Six thin leads and an earth lead run in open channels in the base of a small positioning stage. This part keeps them in. Datum: centre of the base's top face, mm.
- Channels to cover: an arc at radius 16.5, 5.4 wide, and a straight trunk 6.4 wide along y 1, out to x 44.
- Also to cover: an earth lead's lug, sunk below the base's top in a pocket 6.5 across at (30, 9), with a slot 3.4 wide into the trunk.
- Three round leads, 1.6 across, come in from radius 23 at 90, 210 and 330°, 2.2 clockwise of each radius and 2.2 above the base. They must dive into the channels.
- Slide beds 17 wide stand above the base from radius 23 outward at those angles.
- Moving parts pass 3.4 above the base.
- A cable clamp starts at x 45.5.
- M2 threads in the base: (±10, -13.7), (14, 25), (36, 10).
- M6 screws, heads 10 across, at (25, 25) and (0, -25) must stay reachable.
- A 20 light path through the centre.
- Dry laboratory, no load; 80 a year.

With 3.4 of headroom, I choose 2.5 plate: it leaves 0.9 under the moving parts and still takes a full M2 countersink, so no screw head stands proud. At 80 a year it is milled from taped-down 6061-T6 in one set-up, then tumbled and anodised.

A disc of radius 20.6 overlaps the arc channel by 1.4 and stays inside the beds. A tail follows the trunk out to radius 43.5, short of the clamp. It starts at x 9.5, which leaves 1 to the bed at 90°, and at y -2.9, which overlaps the trunk by 0.7. On the other side it runs to y 35, well past the earth lug's pocket, which ends at y 12.25.

Three curved slots, 3 wide, follow the leads' own paths, so each 1.6 lead dives without a sharp turn. The M6 screw at (25, 25) gets an 11 hole; the one at (0, -25) overlaps the disc's edge, so a notch of radius 7.5 clears it. The centre is open to 25.

The model, in FreeCAD:

```python
"""Wire cover."""

import math
import FreeCAD as App
import Part
from FreeCAD import Vector

CLEARANCE = {1.6: 1.8, 2: 2.2, 3: 3.4, 6: 6.6}
OPENING_D = 25
MOUNT_HOLES = [(0, -25), (25, 25), (-25, 25)]  # M6 on a 25 mm breadboard grid
MOUNT_BORE_D = 11
COVER_H, COVER_R, COVER_NOTCH_R, COVER_SLOT_W, COVER_SLOTS_L = 2.5, 20.6, 7.5, 3, (12, 12, 17)
COVER_TAIL_R, COVER_TAIL_X, COVER_TAIL_Y = 43.5, 9.5, (-2.9, 35)
COVER_SCREWS = [(-10, -13.7), (10, -13.7), (14, 25), (36, 10)]
COVER_CORNER, COVER_SINK_D = 1.6, 4.5
SLEEVE_Y = 1
TOWER_ANGLES = (90, 210, 330)
RADIAL_R = 38
LEAD_END_X = -11
LEAD_Y = -2.2
LEAD_BEND = 5.5
RING_LANES = (17.7, 15.4)
TRUNK_LANES = (1.9, 0, -1.9)
ENTRY_R = 21.5


def turned(point, angle):
    """A point in plan, turned about the middle."""
    return App.Rotation(Vector(0, 0, 1), angle).multVec(Vector(point[0], point[1], 0))


def bored(point, d):
    return Part.makeCylinder(d / 2, COVER_H, Vector(point[0], point[1], 0))


def countersunk(point, d):
    return Part.makeCone(0, d / 2, d / 2, Vector(point[0], point[1], COVER_H - d / 2))


def lead_way(tower):
    """The legs of a round lead's path from radius 27, 4 inside the inner end of a slide bed (one to each tower), to its way round the opening.

    Each leg is a length and a bend radius: 0 is straight, above 0 turns left, below 0 turns right.
    """
    angle, lane = TOWER_ANGLES[tower], SLEEVE_Y + TRUNK_LANES[tower]
    start_r = RADIAL_R + LEAD_END_X
    if tower == 2:  # next to the trunk: one bend
        feed_end = turned((ENTRY_R, LEAD_Y), angle)
        bend = (lane - feed_end.y) / (1 + math.cos(math.radians(angle)))
        return [(start_r - ENTRY_R, 0), (math.inf, -bend)]
    ring = RING_LANES[tower]
    lead_in = math.asin((LEAD_BEND - LEAD_Y) / (ring + LEAD_BEND))
    return [
        (start_r - (ring + LEAD_BEND) * math.cos(lead_in), 0),
        (LEAD_BEND * (math.pi / 2 - lead_in), LEAD_BEND),
        (math.inf, -ring),
    ]


def lead_slot(tower):
    """A round-ended slot along the first part of a lead's path."""
    r = COVER_SLOT_W / 2
    point = turned((RADIAL_R + LEAD_END_X, LEAD_Y), TOWER_ANGLES[tower])
    heading = TOWER_ANGLES[tower] + 180
    rest = COVER_SLOTS_L[tower]

    side = turned((0, r), heading)
    start_cap = Part.Arc(point - side, point - turned((r, 0), heading), point + side).toShape()
    left, right = [], []
    for length, bend in lead_way(tower):
        length = min(length, rest)
        if length <= 0:
            break
        rest -= length
        if bend == 0:
            end = point + turned((length, 0), heading)
            left.append(Part.LineSegment(point + side, end + side).toShape())
            right.append(Part.LineSegment(point - side, end - side).toShape())
            point = end
        else:
            centre = point + turned((0, bend), heading)
            turn = math.degrees(length / bend)
            for edges, offset in ((left, r), (right, -r)):
                a, b, c = [centre + turned((0, offset - bend), heading + turn * t) for t in (0, 0.5, 1)]
                edges.append(Part.Arc(a, b, c).toShape())
            heading += turn
            point = centre - turned((0, bend), heading)
            side = turned((0, r), heading)
    end_cap = Part.Arc(point + side, point + turned((r, 0), heading), point - side).toShape()

    wire = Part.Wire([start_cap] + left + [end_cap] + right[::-1])
    return Part.Face(wire).extrude(Vector(0, 0, COVER_H))


def cover_outline():
    low, high = COVER_TAIL_Y
    a = Vector(COVER_TAIL_X, math.sqrt(COVER_R**2 - COVER_TAIL_X**2), 0)
    b = Vector(COVER_TAIL_X, high, 0)
    c = Vector(math.sqrt(COVER_TAIL_R**2 - high**2), high, 0)
    d = Vector(math.sqrt(COVER_TAIL_R**2 - low**2), low, 0)
    e = Vector(math.sqrt(COVER_R**2 - low**2), low, 0)
    return Part.Face(Part.Wire([
        Part.LineSegment(a, b).toShape(),
        Part.LineSegment(b, c).toShape(),
        Part.Arc(c, Vector(COVER_TAIL_R, 0, 0), d).toShape(),
        Part.LineSegment(d, e).toShape(),
        Part.Arc(e, Vector(-COVER_R, 0, 0), a).toShape(),
    ]))


cover = cover_outline().extrude(Vector(0, 0, COVER_H))
corners = [e for e in cover.Edges if e.BoundBox.ZLength > COVER_H / 2]
cover = cover.makeFillet(COVER_CORNER, corners)

cover = cover.cut(bored(MOUNT_HOLES[0], 2 * COVER_NOTCH_R))
for tower in range(3):  # the round leads dive through these
    cover = cover.cut(lead_slot(tower))

cover = cover.cut(bored((0, 0), OPENING_D))
cover = cover.cut(bored(MOUNT_HOLES[1], MOUNT_BORE_D))
for screw in COVER_SCREWS:
    cover = cover.cut(bored(screw, CLEARANCE[2]))
    cover = cover.cut(countersunk(screw, COVER_SINK_D))

result = cover
Part.show(result)
```
